Two equal links, one on each side of an artificial thumb, tie its end joint to its base so that the whole thumb bends together. Each joins a 2 mm hardened pin to a 2.5 mm hardened pin, 59.4 mm apart. Each runs in a narrow gap between the frame's flank, 4.0 mm from the thumb's middle plane, and the shell's inner wall at 5.4 mm. The shell covers all but the first 22 mm from the 2 mm pin. With the rated load on the thumb tip, the pair carries 536 N, as a pull or as a push depending on which way the thumb is forced. In an overload a separate weak piece gives way at about 840 N on the pair, and these links must outlast it. The joints are greased. 300 links are needed a year.

The gap is 1.4 mm wide, so the link is a flat strip 1 mm thick. Hard 301 stainless gives it strength and wear resistance at the eyes. At 2.5 mm wide it carries 268 / 2.5 = 107 MPa under the rated load.

The push decides the width. In the plane of the strip it buckles at about 635 N, or 1,270 N for the pair, above the 840 N overload. Sideways, a free strip of this length would bow far sooner. It relies on the frame's flank and the shell's wall to keep it straight, which is why it nearly fills the gap.

The eyes have radii of 2.3 and 2.5 mm and leave about as much section beside the holes as the strip has. The profile is laser cut. Both holes are then drilled and reamed in a jig, 0.03 mm over their pins, which also sets the distance between them.

The model, in CadQuery:

```python
"""Thumb link."""

import math
import cadquery as cq

RUN = 0.03  # reamed over a dowel that turns
THUMB_RANGE = 60
DRIVE_PIN = 2.5
PIN_D = 2
LINK_WIDTH = 2.5
LINK_EYE = 2.3
THUMB_LENGTH, THUMB_CRANK = 58, 7.5
THUMB_LINK_THICK = 1


def flexed(point, angle):
    """(y, z) after turning toward the palm."""
    c, s = math.cos(math.radians(angle)), math.sin(math.radians(angle))
    return point[0] * c + point[1] * s, point[1] * c - point[0] * s


THUMB_PIN = flexed((-THUMB_CRANK, 0), -THUMB_RANGE / 2)
THUMB_DRIVE_PIN = (THUMB_PIN[0], THUMB_LENGTH + THUMB_PIN[1])
THUMB_ANCHOR = (-THUMB_PIN[0], THUMB_PIN[1])
THUMB_LINK_LENGTH = math.dist(THUMB_ANCHOR, THUMB_DRIVE_PIN)

# where the waist runs into each eye
half = LINK_WIDTH / 2
start = math.sqrt(LINK_EYE**2 - half**2)
end = THUMB_LINK_LENGTH - math.sqrt(DRIVE_PIN**2 - half**2)

part = (
    cq.Workplane("XY")
    .moveTo(start, half)
    .lineTo(end, half)
    .threePointArc((THUMB_LINK_LENGTH + DRIVE_PIN, 0), (end, -half))
    .lineTo(start, -half)
    .threePointArc((-LINK_EYE, 0), (start, half))
    .close()
    .extrude(THUMB_LINK_THICK)
    .edges("|Z")
    .fillet(LINK_WIDTH / 2)
)

for x, d in zip((0, THUMB_LINK_LENGTH), (PIN_D + RUN, DRIVE_PIN + RUN)):
    part = part.faces(">Z").workplane(origin=(x, 0, THUMB_LINK_THICK)).hole(d)

result = part
```
